- The hand control of a mains heater: off at one end, then rising heat, 270° in all. The setting must be readable at a glance and by touch.
- Datum: the panel's face on the knob's axis, mm outward.
- A nut, 12.7 across corners, stands to 2.2; a Ø8 threaded bush to 4.1. The knob must not rub on nut or panel.
- A brass insert, Ø12.2 × 16, is to be held inside, starting at 5.0. Its M3 set screw enters radially at 12.0, on the side that faces down at mid travel. The screw, 6 long, ends 7.5 from the axis and must be reached with a key, but not by a finger.
- Torque up to 0.2 N·m.
- 4,000 a year; wiped with ethanol.

Phenolic stays stiff near a heater and stands ethanol, and at this number it can be compression moulded, but not straight onto the insert: the wall is too thin for that. At the insert's surface 0.2 N·m is 200/6.1 = 33 N, which brass cemented in with epoxy carries easily.

The back stands 1.5 mm off the panel. A recess 3.5 mm deep and at least Ø16 clears the nut by 1.6 mm at its corners, and its floor meets the insert at 5.0 mm.

The grip tapers from Ø19 to Ø16.5 for release and has seven flats for wet fingers. At a flat there is only 1.8 mm of phenolic round the insert's hole, where moulding onto brass of this size takes about 5 mm; shrinking by some 0.6% onto metal that does not give, so thin a wall would be likely to crack. The hole is therefore moulded empty on a core, at Ø12.4, and the Ø12.2 insert is cemented in afterwards, with 0.1 mm of epoxy all round. A greased M3 screw, put through the side hole into the insert, keeps the two in line and the thread clean while the epoxy sets. A Ø25 skirt closes the foot of the knob.

A raised rib runs from the grip to the skirt's edge. It lies opposite the set screw, so it points straight up at mid travel. The Ø3.2 side hole is formed by a pin in the tool; the screw ends about 1 mm below the surface.

CAD program (CadQuery, mm):

```python
"""Knob. Phenolic knob with the hole for its insert. z = 0 is its back, 1.5 outward of the panel's face; z points outward, and y up at mid travel."""

import cadquery as cq

KNOB_D = 25
KNOB_H = 24
SKIRT_H = 2.5
CONE_H = 6
GRIP_D, GRIP_END_D, FACETS, FACET_DEPTH, POINTER_W, POINTER_H = 19, 16.5, 7, 0.6, 3.5, 20
RECESS_D = 16
RECESS_H = 3.5
INSERT_D = 12.2
CEMENT = 0.1  # epoxy all round the insert, which goes in after moulding
INSERT_L = 16
SET_Z = 7
SET_CLEAR = 3.2


def round_corners(sketch, *corners):
    """Rounds the sketch's corner nearest to each (x, y, radius)."""
    for x, y, radius in corners:
        nearest = cq.selectors.NearestToPointSelector((x, y, 0))
        sketch = sketch.reset().vertices(nearest).fillet(radius).reset()
    return sketch


def knob_body():
    """Skirt, faceted grip and pointer rib."""
    section = cq.Sketch().polygon([
        (0, 0),
        (KNOB_D / 2, 0),
        (KNOB_D / 2 - 0.1, SKIRT_H),
        (GRIP_D / 2, CONE_H),
        (GRIP_END_D / 2, KNOB_H),
        (0, KNOB_H),
        (0, 0),
    ])
    section = round_corners(section, (GRIP_END_D / 2, KNOB_H, 0.5), (KNOB_D / 2, SKIRT_H, 0.5))
    knob = cq.Workplane("XZ").placeSketch(section).revolve(360, (0, 0, 0), (0, 1, 0))

    facet = (
        cq.Workplane("XZ")
        .polyline([
            (GRIP_D / 2 - FACET_DEPTH, CONE_H),
            (KNOB_D, CONE_H),
            (KNOB_D, KNOB_H),
            (GRIP_END_D / 2 - FACET_DEPTH, KNOB_H),
        ])
        .close()
        .extrude(5, both=True)
    )
    for i in range(FACETS):
        knob = knob.cut(facet.rotate((0, 0, 0), (0, 0, 1), -90 + i * 360 / FACETS))

    rib_foot = cq.Sketch().rect(POINTER_W + 0.6, KNOB_D / 2 - 0.2).vertices().fillet(1).reset()
    rib_top = cq.Sketch().rect(POINTER_W - 0.6, GRIP_D / 2 + 1).vertices().fillet(1).reset()
    rib = (
        cq.Workplane("XY")
        .placeSketch(
            rib_foot.moved(cq.Location((0, KNOB_D / 4 - 0.1, SKIRT_H - 0.5))),
            rib_top.moved(cq.Location((0, GRIP_D / 4, POINTER_H))),
        )
        .loft()
    )
    return knob.union(rib)


def knob_recess():
    """Room for the potentiometer's nut"""
    return cq.Workplane(obj=cq.Solid.makeCone(RECESS_D / 2 + 0.2, RECESS_D / 2, RECESS_H))


bore = cq.Workplane("XY", origin=(0, 0, RECESS_H)).circle(INSERT_D / 2 + CEMENT).extrude(INSERT_L)
set_hole = cq.Workplane("XZ", origin=(0, 0, RECESS_H + SET_Z)).circle(SET_CLEAR / 2).extrude(KNOB_D)

result = knob_body().cut(knob_recess()).cut(bore).cut(set_hole)
```
